Design the corner post of a bolted cabinet frame that carries a dispensing robot. Measure from the cabinet's side face, its front face and the post's lower end.

- Side rails, 40 wide and 80 high, have their centreline 20 mm in from the side face and stop 40 mm from the front face.
- Front rails of the same size run 20 mm in from the front face and stop 80 mm from the side face.
- Each rail end has M8 button-head screws, heads 14 mm wide, at heights 20 and 60 or 540 and 580 mm. They are tightened along the rail with a 5 mm key.
- Deck and foot plate lie 600 mm apart. M8 screws enter from both, 20 and 60 mm from the side face and 20 mm from the front, up to 15 mm deep.

Two diagonal posts may carry everything, 1.4 kN each. We need 240 a year, left and right.

The rails leave an 80 × 40 mm corner, which a stock slot-8 profile in 6063 fills exactly. Its slots take the 14 mm screw heads, so the rails need no brackets. The section has about 1,170 mm² of metal, and 1.4 kN gives only 1.2 N/mm².

The post is sawn to 600 mm. Its two cores lie 40 mm apart, in line with the screws of deck and foot plate, and are tapped M8 to 17 mm at both ends, 2 mm deeper than the longest screw reaches.

Once a rail is in place its screw heads are hidden in the slot. Eight 6 mm cross holes, two at each of the four screw heights, let the 5 mm key through. They go right through, so a post turned half round its long axis serves the other side and one drilling jig makes all of them.

The model, in CadQuery:

```python
"""Post, about the middle of its section at the lower end: the cabinet's side face lies at x = 40, its front face at y = -20. The small cross holes let a key reach the rails' end screws."""

import cadquery as cq

FRAME_H = 600
MODULE, SLOT, SLOT_LIP, CORE_HOLE = 40, 8.2, 4.3, 6.8  # 40 series profile, slot 8
POST_THREAD = 17


def mirrored(points):
    """The right half of an outline, closed by its left half."""
    return points + [(-x, y) for x, y in points[::-1] if x]


def frame_profile(length):
    """40 x 80 profile, slot 8."""
    half = MODULE / 2
    slot = (
        cq.Workplane("XY")
        .polyline(mirrored([(SLOT / 2, 1), (SLOT / 2, -SLOT_LIP), (10, -SLOT_LIP), (10, -7.8), (5.4, -12.3)]))
        .close()
        .extrude(length)
    )
    mouths = [(x, s * half, 90 - 90 * s) for x in (-half, half) for s in (-1, 1)] + [(s * MODULE, 0, -90 * s) for s in (-1, 1)]
    middle = (
        cq.Workplane("XY")
        .polyline(mirrored([(8, -18), (8, -11.4), (13.4, -6), (13.4, 6), (8, 11.4), (8, 18)]))
        .close()
        .extrude(length)
    )
    corners = cq.Workplane("XY").rarray(70, 30, 2, 2).rect(6, 6).extrude(length).edges("|Z").fillet(0.8)
    cores = cq.Workplane("XY").rarray(MODULE, 1, 2, 1).circle(CORE_HOLE / 2).extrude(length)

    profile = cq.Workplane("XY").rect(2 * MODULE, MODULE).extrude(length).edges("|Z").fillet(1.5)
    for x, y, angle in mouths:
        profile = profile.cut(slot.rotate((0, 0, 0), (0, 0, 1), angle).translate((x, y, 0)))
    return profile.cut(middle).cut(corners).cut(cores)


def frame_bar(length, thread):
    threads = cq.Workplane("XY").rarray(MODULE, 1, 2, 1).circle(8 / 2).extrude(thread)
    return frame_profile(length).cut(threads).cut(threads.translate((0, 0, length - thread)))


POST_KEYS = [MODULE / 2, 1.5 * MODULE, FRAME_H - 1.5 * MODULE, FRAME_H - MODULE / 2]

side_keys = cq.Workplane("YZ").pushPoints([(0, z) for z in POST_KEYS]).circle(6 / 2).extrude(MODULE, both=True)
front_keys = cq.Workplane("XZ").pushPoints([(MODULE / 2, z) for z in POST_KEYS]).circle(6 / 2).extrude(MODULE, both=True)

result = frame_bar(FRAME_H, POST_THREAD).cut(side_keys).cut(front_keys)
```
